A 13 g lithium pouch cell, 25 x 37 mm and 7.5 mm thick, lies in a toy's battery case under a flat lid, with 1.4 mm between the cell's top and the lid. Something must fill that gap so the cell doesn't rattle in flight or in the post, yet let the pouch swell by a tenth of its thickness over its life without a hard point pressing on it. The cell's front 5 mm holds a small protection board and should stay free; the pad is placed by hand, without wet glue, before the lid is screwed down, 100,000 times a year.

A rigid rib on the lid would hold a new cell and dent a swollen one, so the filler has to be soft. I use self-adhesive foam 2 mm thick. The lid squeezes it to 1.4 mm, a little under a third, which keeps a steady light pressure on the cell. After 0.75 mm of swelling 0.65 mm is left for the foam.

The pad is 14 x 16 mm, about a quarter of the cell's face. That is enough to steady 13 g, limits the push on the lid, and leaves room to stay off the protection board even if it is placed a few millimetres out. The corners are rounded to 2 mm so that they don't lift. It is cut from strip with a steel-rule die, and its own adhesive holds it while the lid goes on.

The model, in FreeCAD:

```python
"""Cell pad."""

import FreeCAD as App
import Part
from FreeCAD import Vector

PAD_T = 2
PAD_SIZE = (14, 16, 2)  # width, length, corner radius

width, length, radius = PAD_SIZE

# the lid squeezes it by a third, and the cell can still swell
pad = Part.makeBox(width, length, PAD_T, Vector(-width / 2, -length / 2, 0))
pad = pad.makeFillet(radius, [e for e in pad.Edges if e.BoundBox.ZLength > PAD_T / 2])

result = pad
Part.show(result)
```
